A thin sheet cover on a motor housing must be sealed against water jets (IP65). It is opened for brake repairs.

Datum: the middle of a flat step in the housing, 41 mm long and 59.9 mm wide, x along the length. The cover lies on metal at both ends of the step and stays 2.6 mm above it. The cover is 1 mm sheet, flat inside over 58 mm of width before its bends begin, and only two screws hold it, one on each side. Near its front end, from x = -17.5 to -12.5, a notch in each side narrows it to 48 mm. In the step is a pocket for a plug and its leads, 27.5 mm long and 24 mm wide, centred at x = 1.25. Its leads are pulled out and pushed back by hand.

The housing runs near 100 °C for years. 3,000 a year are needed.

Two side screws and 1 mm of sheet cannot press solid rubber evenly, so the seal must be soft. I use closed-cell silicone sponge, which takes little set when warm. It is 4 mm thick, and the 2.6 mm gap squeezes it by 35 %.

It is one flat frame, 40 × 58 mm, cut on a steel-rule die. The length leaves 0.5 mm at each end of the step, and the width stays on the flat of the cover, clear of its bends.

The window is as long as the pocket but 40 mm wide, against the pocket's 24. That cuts the foam to 1,230 mm² from 1,670 and so lowers the force on the cover by about a quarter. The strip at the rear is still 5 mm wide. The foam lies bare in the cover's two notches, and between them and the window's rounded front corners 4.8 mm stays pressed, the narrowest place of the seal. So the window must not grow wider. An adhesive face holds the frame on the housing while the leads are handled.

CAD program (OpenSCAD, mm):

```openscad
// Wiring gasket. A frame of closed-cell foam, along x like the motor, soft enough for the thin cover to squeeze.

$fn = 96;

LOBE = 31;
CHANNEL_FROM = 15.5;
CHANNEL_L = 27.5;
CHANNEL_R = 3.5;
FOAM_FROM = 8;
FOAM_L = 40;
FOAM_WINDOW = 40;
FOAM_T = 4;
CHANNEL_MIDDLE = CHANNEL_FROM + CHANNEL_L / 2;
FOAM_MIDDLE = FOAM_FROM + FOAM_L / 2;
LID_T = 1;
LID_R = 1;

module rounded_rectangle(l, w, r) {
    offset(r)
        square([l - 2 * r, w - 2 * r], center = true);
}

linear_extrude(FOAM_T)
    difference() {
        rounded_rectangle(FOAM_L, 2 * (LOBE - LID_T - LID_R), 1);
        translate([CHANNEL_MIDDLE - FOAM_MIDDLE, 0])
            rounded_rectangle(CHANNEL_L, FOAM_WINDOW, CHANNEL_R);
    }
```
